- Strengthens the hanging rear skirt of a small robot where hands lift it at every battery change.
- Datum: top of the skirt's flat back, middle; measured downward.
- Skirt: synthetic leather, 2 mm thick, flat for 60 mm, then it curves gently inward to its free edge, 80 mm down.
- Behind it: a foam cushion 154 mm wide, with an opening 59 mm wide, from 13 mm down. The foam beside the opening ends 43 mm down. Battery door and leads lie in the opening and below it; the door ends 60.5 mm down.
- The patch is glued to the outside and must bend with the skirt.
- Wear: fingers, carpet, falls on the back.
- Four a year.

The skirt is weakest where nothing backs it, in the foam's opening and below the foam, and it bends there each time it is lifted. A second layer of the same kind of synthetic leather strengthens it and still bends; a stiff plate would peel off.

The patch is 66 mm wide, so it overlaps the 59 mm opening by 3.5 mm on each side. It is 22 mm high and sits from 38 to 60 mm down. So it covers only the lowest 5 mm of the opening; the 25 mm above have a single layer and stay weak. So do the 20 mm below the patch, down to the free edge by which hands lift the skirt. The patch must become 70 mm high, from 10 to 80 mm down: it then overlaps the foam above the opening by 3 mm and reaches the free edge. Sheet this thin can be glued round the gentle curve. Its lower edge stops where the curve begins, so it is glued to a flat face only. Its upper edge lies 5 mm above the foam's ends, but it covers only their inner corners. The foam runs on for 44 mm on each side of the patch, and there the skirt can still crease along its ends.

At 1 mm it adds half the skirt's thickness. Corners of 2 mm radius are less easily picked up than sharp ones. It is cut by knife from sheet.

CAD program (OpenSCAD, mm):

```openscad
// Skirt patch. Doubles the rear skirt over the lower part of the battery's door.
// The origin is the middle of the patch's lower edge, 60 mm below the brief's datum; y points up, z toward the skirt.

$fn = 96;

skirt_patch = [66, 22, 1];
corner_radius = 2;

module rounded_rectangle(size, r) {
    offset(r) offset(delta = -r) square(size);
}

w = skirt_patch[0];
h = skirt_patch[1];
t = skirt_patch[2];

translate([-w / 2, 0, 0])
    linear_extrude(t)
        rounded_rectangle([w, h], corner_radius);
```
